- Holds a bundle of cables and a hose on the axis of a turning robot mast, below a motor, so that the lines only twist.
- Datum: the middle of a flat on the motor plate's rim, 38.5 mm from the axis, 17.7 mm wide and 12 mm high. Two M3 threads in it, 7 mm deep, lie side by side, 7 mm apart and centred on the datum. The reducer's flange, 39.5 mm in radius, begins 6 mm above it.
- The motor hangs between flat and axis and ends 86 mm below the datum.
- A plastic clamp, 24 x 10 mm, is to sit 143 mm below the datum, its back 4 mm from the axis. Its two M3 screws are 16 mm apart, side by side.
- On the way down, a 4 mm hose is tied on at 66 mm and an earth lead screwed on at 82 mm.
- All of it turns inside a 96 mm bore.
- Load: the lines' weight and their twist, 170° each way.
- Needed: 300 a year, without special tools.

The clamp must sit almost on the axis, but the motor is in the way. The hanger therefore goes straight down beside the motor and turns inward below it. A strip of 2 mm 5052 does this with two 45° bends, laser cut and folded without tooling. The inside radius is 2 mm, which this alloy bears.

The first bend is 96 mm down, 10 mm past the motor's end. The crank brings the sheet in by 34.5 mm, from 38.5 to 4 mm from the axis, where the clamp's back belongs.

The strip is 16 mm wide, to lie within the flat. Two holes 16 mm apart would break out of its edges, so the foot widens to 28 x 14 mm. At the top the strip ends 0.5 mm below the reducer's flange, which stands out further than the flat.

Two slots with a 3 mm bridge between them take the hose's tie, and a countersunk hole takes the earth screw.

The part in build123d (millimetres):

```python
"""Cable hanger. Turns with the mast and holds the lines on its axis under the reach motor, so that they only twist on their way down.
Drawn lying: the origin is the middle of the flat, +Y points up the mast and +Z away from its axis."""

from build123d import *

TIE_HOLE_W = 3
TIE_HOLE_L = 4.5
TIE_BRIDGE = 3
HANGER_T = 2
HANGER_W = 16
HANGER_L = 150
HANGER_KNEE = 96  # below the screws
HANGER_CRANK = 34.5  # toward the axis
HANGER_SCREW_STEP = 7
HANGER_HOSE_TIE = 66
HANGER_EARTH = 82
HANGER_SADDLE = 143
SADDLE_L = 24
SADDLE_SCREW_X = 8
MOTOR_PLATE_T = 12
GAP = 0.5
CLEARANCE = {2: 2.4, 2.5: 2.9, 3: 3.4, 4: 4.5, 5: 5.5, 6: 6.6}
UP = (0, 0, 1)
DOWN = (0, 0, -1)
HANGING = (Align.CENTER, Align.CENTER, Align.MAX)
CUT, BOTH = Mode.SUBTRACT, (-1, 1)


def facing(way, *points):
    """Places on a face that looks along way."""
    return [Location(Plane(point, z_dir=way)) for point in points]


def level(z, points, way=UP):
    return facing(way, *[(x, y, z) for x, y in points])


def prism(sketch, z0, z1, mode=Mode.ADD):
    extrude(Pos(0, 0, z0) * sketch, amount=z1 - z0, dir=UP, mode=mode)


def drill(places, d, depth):
    with Locations(*places):
        Cylinder(d / 2, depth, align=HANGING, mode=CUT)


def countersink(places, m, through):
    drill(places, CLEARANCE[m], through)
    with Locations(*places):
        Cone(m / 2, 1.12 * m, 0.62 * m, align=HANGING, mode=CUT)


def folded(t, *points):
    """Section of a sheet along its middle line; the bends' inside radius is one thickness."""
    with BuildSketch() as section:
        with BuildLine():
            FilletPolyline(*points, radius=1.5 * t)
        trace(line_width=t)
    return section.sketch


def tie_bridge(x, y):
    """Two slots for a cable tie round a line that runs along y."""
    with BuildSketch() as slots:
        with Locations((x, y)), GridLocations(TIE_BRIDGE + TIE_HOLE_W, 0, 2, 1):
            SlotOverall(TIE_HOLE_L, TIE_HOLE_W, rotation=90)
    return slots.sketch


SADDLE_HOLES = [(side * SADDLE_SCREW_X, 0) for side in BOTH]
HANGER_HOLES = [(side * HANGER_SCREW_STEP / 2, 0) for side in BOTH]
HANGER_STUD = [(0, -HANGER_EARTH)]
HANGER_LINE = [(MOTOR_PLATE_T / 2 - GAP, HANGER_T / 2), (-HANGER_KNEE, HANGER_T / 2),
               (-HANGER_KNEE - HANGER_CRANK, HANGER_T / 2 - HANGER_CRANK), (HANGER_L - 2 * HANGER_SADDLE, HANGER_T / 2 - HANGER_CRANK)]


def hanger_foot():
    with BuildSketch() as foot:
        RectangleRounded(SADDLE_L + 2 * HANGER_T, 2 * (HANGER_L - HANGER_SADDLE), 2)
        with Locations(*SADDLE_HOLES):
            Circle(CLEARANCE[3] / 2, mode=CUT)
    return foot.sketch


with BuildPart() as hanger:
    extrude(Plane.YZ * folded(HANGER_T, *HANGER_LINE), amount=HANGER_W / 2, both=True)
    prism(Pos(0, -HANGER_SADDLE) * hanger_foot(), -HANGER_CRANK, HANGER_T - HANGER_CRANK)
    prism(tie_bridge(0, -HANGER_HOSE_TIE), 0, HANGER_T, CUT)
    drill(level(HANGER_T, HANGER_HOLES), CLEARANCE[3], HANGER_T)
    countersink(level(0, HANGER_STUD, DOWN), 3, HANGER_T)

result = hanger.part
```
